- Bright trim on top of a toy quadcopter's propeller hub; it carries no load.
- Sits on a round plastic spigot, 6.16 to 6.24 across and 2.3 high, with a 0.3 bevel at its top. The shoulder below is 8.8 across.
- Turns at up to 6,100 rpm, so it must run true and not work loose.
- Pushed on by hand on the line, without glue; it then stays on for the propeller's life.
- Nothing limits its height.
- 400,000 a year.

Bright trim in these numbers means chromed plastic, and ABS is the one that plates most readily. The plating also makes the fit uncertain, so I don't press bore on spigot. The bore is 6.26 mm, and six small ribs reach in to 6.1 mm, held within 0.04 either way. On the spigot's limits that gives 0.02 to 0.18 mm of grip, taken up by the ribs and not by a stretched, plated wall. They start with a lead-in at the mouth.

Outside, the skirt is 8.8 mm, flush with the hub's shoulder, and runs up into a dome 5.5 mm high. The inside is domed as well, which leaves 1.1 mm at the crown: a solid top would sink as it cooled, and chrome shows every dent. Being round, the cap is balanced whichever way it goes on.

CAD program (build123d, mm):

```python
"""Propeller cap."""

import math
from build123d import *

CRUSH, CRUSH_RIB_R, RIB_GAP = 0.2, 0.4, 0.03  # press fits on ribs: interference on the diameter, a rib's radius, the gap beside it
HUB_HEAD_D = 8.8
HUB_TOP = 23.1
CAP_SEAT_D = 6.2
CAP_SEAT_TOP = 25.4
CAP_SKIRT, CAP_H = 1.7, 5.5


def turned(profile):
    """A body of revolution about z from (radius, z) corners."""
    with BuildPart() as body:
        with BuildSketch(Plane.XZ):
            Polygon(*profile, align=None)
        revolve(axis=Axis.Z)
    return body.part


def crush_ribs(mate_d, root_z, mouth_z, count, in_bore=True):
    """Ribs that grip a bore or pin of mate_d, each with a lead-in at the mouth."""
    r, lead = CRUSH_RIB_R, math.copysign(0.5, root_z - mouth_z)
    with BuildPart() as ribs:
        with PolarLocations(mate_d / 2 + (r - CRUSH / 2) * (1 if in_bore else -1), count, 180 / count):
            add(turned([(0, root_z), (r, root_z), (r, mouth_z + lead), (r / 2, mouth_z), (0, mouth_z)]))
    return ribs.part


r, bore, seat = HUB_HEAD_D / 2, CAP_SEAT_D / 2 + RIB_GAP, CAP_SEAT_TOP - HUB_TOP
with BuildPart() as cap:
    with BuildSketch(Plane.XZ):
        with BuildLine():
            Polyline((bore, seat), (bore + 0.04, 0.3), (bore + 0.25, 0), (r, 0), (r - 0.05, CAP_SKIRT - 0.4), (r - 0.2, CAP_SKIRT))
            Spline((r - 0.2, CAP_SKIRT), (0.66 * r, CAP_H - 1.6), (0, CAP_H), tangents=((-0.15, 1), (-1, 0.15)))
            Line((0, CAP_H), (0, CAP_H - 1.1))
            ThreePointArc((0, CAP_H - 1.1), (0.6 * bore, CAP_H - 1.95), (bore, seat))
        make_face()
    revolve(axis=Axis.Z)
    add(crush_ribs(CAP_SEAT_D + CRUSH / 2, seat + 0.2, 0.3, 6))  # a lighter grip, for the thin plated wall

result = cap.part
```
